Design the rear half of a server backup pack's case, which carries the insides. In mm, x runs from the cable end, y back from the front face, z up.

- Front cover: 137 long, 27.3 high, walls 1.1, rim at y 6.25. Both long edges have windows at x 36.2, 69.2, 102.2 (5.5 wide), from at least 1.1 to 4.4 and beyond 132.6; their catching edges are at y 1.5. At the cable end its top wall is open from x 4.3 to 23.9, and its end wall is cut out to radius 7.1 about y 8.4, z 9.8.
- Two 15 g cans, 16 to 16.5 across, 40 to 42 long: axis y 10.1, z 11.55, lead ends at x 80 and 90.
- Board, z 20 to 21: rear edge at y 12.1, beyond x 37.6 at 17.9.
- Twelve wires leave forwards at x 5.6 to 22.6, above z 22.2.
- Holder: 29 high, 19.5 deep; before x 36 only 13.5, except a foot 17.5 deep, 8 high. It takes an end ledge 1.65 x 1.2.

Shocks reach 100 times gravity. Any plastic V-0; 200,000 a year.

The shell has to hold cans and board, close against the cover and fit the holder. At 200,000 a year that is one injection moulding in PC-ABS V0, with 1.1 walls and insides drafted 0.5 degree.

Ten hooks reach into the cover's windows. Their arms taper from 1 to 0.6, which spreads the bending, and flat barbs stop 0.1 short of the catching edges. Slides free the barbs.

Four cradles of radius 8.6 take cans of up to 16.5. Stops leave pockets 43 long, so a 42 can has 0.5 at each end; their chamfers lead it in. Six ribs hold the board's rear edge in flared slots 1.2 wide, two of them beside the wires.

A hood, moulded on, covers the wires and rises 1.5, to 28.8. Neck, foot and ledge follow the holder. The body ends at x 135.3 and three fins run on to 137; the first backs the cover's end wall. The cable end also has a disc with a 6.4 eye, and a slot.

CAD program (CadQuery, mm):

```python
"""Back shell."""

import cadquery as cq
from math import copysign, radians, tan

LENGTH, HEIGHT, DEPTH = 137, 27.3, 19.36
WALL, DRAFT, PLAY = 1.1, 0.5, 0.1
SEAM = 6.25  # where the shells' rims seat on each other
LEAD_IN = 0.4  # the front cover's rim is chamfered inside, for the barbs and the hooks' root fillets
FACE_R, BACK_R, INSIDE_R = 0.3, 1, 0.3
STEP, NECK = 36, 13.5  # the case is shallower at the cable end
FOOT_DEPTH, FOOT_HEIGHT = 17.5, 8  # it runs on behind the neck to the step
FOOT_SLOT, FOOT_SLOT_AT = (1.2, 2.6), (15.4, 5.4)
LEDGE, LEDGE_HEIGHT = 1.65, 1.2
BACK_END, FIN, FIN_Y = 135.3, 1, (SEAM, NECK - 1, DEPTH - 1)  # the first fin backs the front cover's end wall
EYE_AT = (8.4, 9.8)
EYE_D = 6.4
DISC_D = 13.6
HOOD_X, HOOD_RISE, HOOD_RUN = (4.5, 23.7), 1.5, 12
MOUTH_X = (HOOD_X[0] + WALL, HOOD_X[1] - WALL)
VENT_X = 31
VENT_PITCH = 5.95
SNAP_X = (36.2, 69.2, 102.2)
WINDOW_H = 3
WINDOW_DEPTH = 1.5
HOOK_W, HOOK_T, HOOK_THIN, HOOK_TIP, BARB, BARB_LAND = 3.6, 1, 0.6, 0.2, 0.5, 0.25  # the arm tapers from root to tip
HOOKS = [(1.3, 3.5), *[(x - HOOK_W / 2, x + HOOK_W / 2) for x in SNAP_X], (133.1, BACK_END)]
BOARD_Y = (1.45, 17.9)
BOARD_Z = 20
BOARD_T = 1
BOARD_NECK = NECK - WALL - 0.3
INSULATOR = (40, 8, 0.25)
BED = (30, 7, 0.2)
CELL_D = 16
CELL_Y = 10.1
CELL_MIDDLE = 85
CELL_GAP = 10
CELL_Z = BOARD_Z - INSULATOR[2] - BED[2] - CELL_D / 2
RIB_T, RIB_H, RIB_GRIP, SLOT_W, FLARE = 1, 4.5, 1.3, 1.2, 0.4
NECK_RIB_X = (3.5, 23.5)  # they hold the board on both sides of the wires
CRADLE_X = [VENT_X + (column + 0.5) * VENT_PITCH for column in (2, 7, 10, 15)]
CRADLE_R, CRADLE_Y, CRADLE_TOP = 8.6, 15, 19.3  # for a can of up to 16.5 across
CELL_MAX_L, END_PLAY, STOP_H, STOP_CHAMFER = 42, 0.5, 8, (0.5, 1)  # the play at each end of the longest can takes up the scatter of its leads


def middle(span):
    return (span[0] + span[1]) / 2


def size(span):
    return abs(span[1] - span[0])


def about(centre, width):
    return centre - width / 2, centre + width / 2


def both_edges(span):
    """A span in z at the case's lower edge, and its mirror image at the upper edge."""
    return span, (HEIGHT - span[1], HEIGHT - span[0])


def block(x, y, z, draft=0):
    """Extrudes the rectangle x by z from y[0] to y[1], along the shells' pull."""
    plane = cq.Plane((middle(x), y[0], middle(z)), (1, 0, 0), (0, y[1] - y[0], 0))
    return cq.Workplane(plane).rect(size(x), size(z)).extrude(size(y), taper=draft)


def prism(x, corners):
    """Extrudes a side profile of (y, z) corners over the span x."""
    return cq.Workplane("YZ", origin=(x[0], 0, 0)).polyline(corners).close().extrude(size(x))


def board_slot(x, mouth, floor):
    """The board's slot through the ribs in the span x, from its flared mouth to its floor."""
    (low, high), throat = about(BOARD_MIDDLE, SLOT_W), mouth + FLARE
    return prism(x, [(mouth, low - FLARE), (throat, low), (floor, low), (floor, high), (throat, high), (mouth, high + FLARE)])


BOARD_MIDDLE, INSIDE_Z = BOARD_Z + BOARD_T / 2, (WALL, HEIGHT - WALL)


def cell_stop(x, height):
    """A stop on the back shell's floor over the span x; its face at x[0] is chamfered to lead the can in."""
    floor, lean = DEPTH - WALL, tan(radians(DRAFT))
    across, down = STOP_CHAMFER
    side = copysign(1, x[1] - x[0])
    # The chamfer runs from the top to the drafted flank; the wedge reaches past both
    top = x[0] + side * ((floor - CRADLE_Y) * lean + across)
    flank = x[0] + side * (floor - CRADLE_Y - down) * lean
    run = top - flank
    wedge = (
        cq.Workplane("XY")
        .polyline([(top + run, CRADLE_Y - down), (flank - run, CRADLE_Y + 2 * down), (flank - run, CRADLE_Y - down)])
        .close()
        .extrude(HEIGHT)
    )
    return block(x, (floor, CRADLE_Y), about(CELL_Z, height), DRAFT).cut(wedge)


def back_room():
    """The hollow of the back shell, round the cradles, cell stops, board slots and hook roots"""
    floor, neck_floor = DEPTH - WALL, NECK - WALL
    room = (
        block((WALL, BACK_END - WALL), (SEAM, neck_floor), INSIDE_Z, DRAFT)
        .union(block((STEP + WALL, BACK_END - WALL), (SEAM, floor), INSIDE_Z, DRAFT))
        .union(block((WALL, STEP + 2 * WALL), (SEAM, FOOT_DEPTH - WALL), (WALL, FOOT_HEIGHT - WALL), DRAFT))
        .edges(">Y")
        .fillet(INSIDE_R)
    )
    ribs = cq.Workplane("XY")
    for x in CRADLE_X:
        ribs = ribs.union(block(about(x, RIB_T), (floor, CRADLE_Y), (0, CRADLE_TOP), DRAFT))
        ribs = ribs.union(block(about(x, RIB_T), (floor, BOARD_Y[1] - RIB_GRIP), (0, HEIGHT), DRAFT))
    for x in NECK_RIB_X:
        ribs = ribs.union(block(about(x, RIB_T), (neck_floor, BOARD_NECK - RIB_GRIP), (BOARD_Z - RIB_H, HEIGHT), DRAFT))
    cans = (
        cq.Workplane("YZ", origin=(STEP, 0, 0))
        .center(CELL_Y + CELL_D / 2 - CRADLE_R, CELL_Z)
        .circle(CRADLE_R)
        .extrude(LENGTH - STEP)
    )
    ribs = (
        ribs.cut(board_slot((0, STEP), BOARD_NECK - RIB_GRIP, neck_floor))
        .cut(board_slot((STEP, LENGTH), BOARD_Y[1] - RIB_GRIP, floor))
        .cut(cans)
    )
    # A stop at both ends of each can, on its rim and clear of the vent in its base; the base's stop is a rib on the end wall
    for side, end_wall in ((-1, STEP), (1, BACK_END)):
        bung, base = (CELL_MIDDLE + side * (CELL_GAP / 2 + reach) for reach in (-END_PLAY, CELL_MAX_L + END_PLAY))
        ribs = ribs.union(cell_stop((bung, bung - side * RIB_T), STOP_H)).union(cell_stop((base, end_wall), RIB_T))
    lean = (floor - SEAM) * tan(radians(DRAFT))
    for x in [(0, HOOKS[0][1]), *HOOKS[1:]]:  # the corner hooks' roots join the end walls
        for z in both_edges((0, WALL + PLAY + HOOK_T + lean)):
            ribs = ribs.union(block((x[0] - lean, x[1] + lean), (floor, SEAM), z, DRAFT))
    return room.cut(ribs)


def hood_room():
    """The passage for the wires under the hood."""
    under = HEIGHT - WALL
    passage = block(MOUTH_X, (0, HOOD_RUN), about(under - 1, 2 * (HOOD_RISE + 2)), DRAFT)
    return passage.intersect(
        prism(HOOD_X, [(0, under - 1), (HOOD_RUN, under - 1), (HOOD_RUN, under - PLAY), (0, under + HOOD_RISE)])
    )


lean = tan(radians(2 * DRAFT))
shell = (
    cq.Workplane("XY")
    .polyline([(0, SEAM), (BACK_END, SEAM), (BACK_END, DEPTH), (STEP + (DEPTH - NECK) * lean, DEPTH), (STEP, NECK), (0, NECK)])
    .close()
    .extrude(HEIGHT)
)
for y in FIN_Y:
    shell = shell.union(block((BACK_END, LENGTH), (y, y + FIN), (0, HEIGHT)))
shell = shell.edges("|X and >Y").fillet(BACK_R - PLAY)

# Foot and ledge, which seat in the server's holder
shell = shell.union(
    prism((0, STEP + WALL), [(NECK, 0), (FOOT_DEPTH, 0), (FOOT_DEPTH, FOOT_HEIGHT - (FOOT_DEPTH - NECK) * lean), (NECK, FOOT_HEIGHT)])
).union(block((-LEDGE, 0), (SEAM, NECK), (0, LEDGE_HEIGHT)))

# Hood over the cable mouth
shell = shell.union(
    prism(HOOD_X, [(0, HEIGHT - WALL + PLAY), (SEAM, HEIGHT - WALL), (HOOD_RUN, HEIGHT - WALL), (HOOD_RUN, HEIGHT), (0, HEIGHT + HOOD_RISE)])
)
shell = (
    shell.edges()
    .filter(lambda edge: HEIGHT + PLAY < edge.Center().z < HEIGHT + HOOD_RISE - PLAY and edge.Length() > HOOD_RUN)
    .fillet(FACE_R)
)

# End disc
disc = cq.Workplane("YZ").center(*EYE_AT).circle(DISC_D / 2).extrude(WALL)
shell = shell.union(block((-1, WALL), (SEAM, 0), (0, HEIGHT), DRAFT).intersect(disc))

shell = shell.cut(back_room()).cut(hood_room())

# Hooks
catch, root = WINDOW_DEPTH - PLAY, WALL + PLAY
side = (
    cq.Workplane("YZ")
    .moveTo(catch, root)
    .lineTo(SEAM - LEAD_IN, root)
    .tangentArcPoint((LEAD_IN, -LEAD_IN))
    .lineTo(SEAM, 0)
    .lineTo(SEAM + WALL, 0)
    .lineTo(SEAM, root + HOOK_T)
    .lineTo(HOOK_TIP, root + HOOK_THIN)
    .lineTo(HOOK_TIP, root + PLAY)
    .lineTo(catch - BARB_LAND, root - BARB)
    .lineTo(catch, root - BARB)
    .close()
    .extrude(LENGTH)
)
hooks = cq.Workplane("XY")
for x in HOOKS:
    hooks = hooks.union(block(x, (SEAM, 0), (0, WINDOW_H), DRAFT))
hooks = hooks.intersect(side)
shell = shell.union(hooks).union(hooks.mirror("XY", (0, 0, HEIGHT / 2)))

# Eye and slot in the end wall
eye = cq.Workplane("YZ").center(*EYE_AT).circle(EYE_D / 2).extrude(WALL + 2 * PLAY)
slot = cq.Workplane("YZ").center(*FOOT_SLOT_AT).slot2D(*FOOT_SLOT[::-1], 90).extrude(WALL + 2 * PLAY)
shell = shell.cut(eye).cut(slot)

result = shell
```
